In a spectrophotometer a grating turns about a vertical axis, driven by a lever under the bed plate. Design the shaft that joins the two. It swings about 46°, slowly, with a spring pull of up to 3 N on the lever. Any looseness shows as a wavelength error.

Heights from the lever's underside: lever 0 to 6 mm, with an M3 set screw at 3; plain bronze bearing 6.1 to 22.1 mm, bore 4.985 mm once pressed in; grating carrier 22.1 to 30.1 mm, with an M3 set screw at 26.1. Lever and carrier have 5 mm bores. Seen from above, the carrier's screw comes in 105° clockwise from the lever's. The grating's lower edge hangs over the axis at 33 mm. Indoor air, no oil bath. We build 1,500 a year.

What matters is one true diameter through all three bores. I turn the shaft from 303 stainless with stock left on, then grind it over its full length to 4.95 mm. That leaves 0.035 mm in the bearing, and the spring keeps this play to one side. The steel needs no coating that would change the fit.

It is 32 mm long: past the top of the carrier, and 1 mm short of the grating's edge. Both ends have a 0.3 mm chamfer to enter the bores.

Each set screw gets a ground flat 2.1 mm from the axis, 0.375 mm below the surface. The burr raised by a screw stays under the running diameter, so the shaft can still be drawn through its bearing. The flats are 105° apart, which sets lever and carrier at their angle. They stop 0.6 mm and 0.9 mm short of the bearing.

CAD program (build123d, mm):

```python
"""Pivot."""

from build123d import *

ADD = Mode.ADD
CUT = Mode.SUBTRACT
DEVIATION = 30
BAR_T = 6
FLAT = 2.1


def pull(sketch, amount, draft=0, mode=ADD, on=Plane.XY):
    """Extrudes a sketch from a plane; it narrows by the draft on its way."""
    solids = [Solid.extrude(face, (0, 0, amount)) for face in sketch.faces()]
    if draft:
        solids = [s.draft([f for f in s.faces() if abs(f.normal_at().Z) < 0.5], Plane.XY, draft if amount > 0 else -draft) for s in solids]
    add([on * s for s in solids], mode=mode)


def prism(points, z0, z1, draft=0, r=0, grow=0, mode=ADD, on=Plane.XY):
    with BuildSketch() as s:
        Polygon(*points, align=None)
        if grow:
            offset(amount=grow, kind=Kind.INTERSECTION)
        if r:
            fillet(s.vertices(), r)
    pull(s.sketch, z1 - z0, draft, mode, on.offset(z0))


def block(x0, x1, y0, y1, *args, **more):
    prism([(x0, y0), (x1, y0), (x1, y1), (x0, y1)], *args, **more)


def turned(profile):
    """Revolves a list of (diameter, z) about z."""
    with BuildSketch(Plane.XZ) as s:
        Polygon((0, profile[0][1]), *[(d / 2, z) for d, z in profile], (0, profile[-1][1]), align=None)
    revolve(s.sketch, Axis.Z)


PIVOT = [(4.4, 0), (4.95, 0.3), (4.95, 31.7), (4.4, 32)]
PIVOT_FLATS = [(0, 0, BAR_T - 0.5), (-90 - DEVIATION / 2, 23, 32)]  # turn, from, to: for the lever and the grating's carrier

with BuildPart() as p:
    turned(PIVOT)
    for turn, z0, z1 in PIVOT_FLATS:
        block(FLAT, 4, -3, 3, z0, z1, mode=CUT, on=Plane.XY.rotated((0, 0, turn)))

result = p.part
```
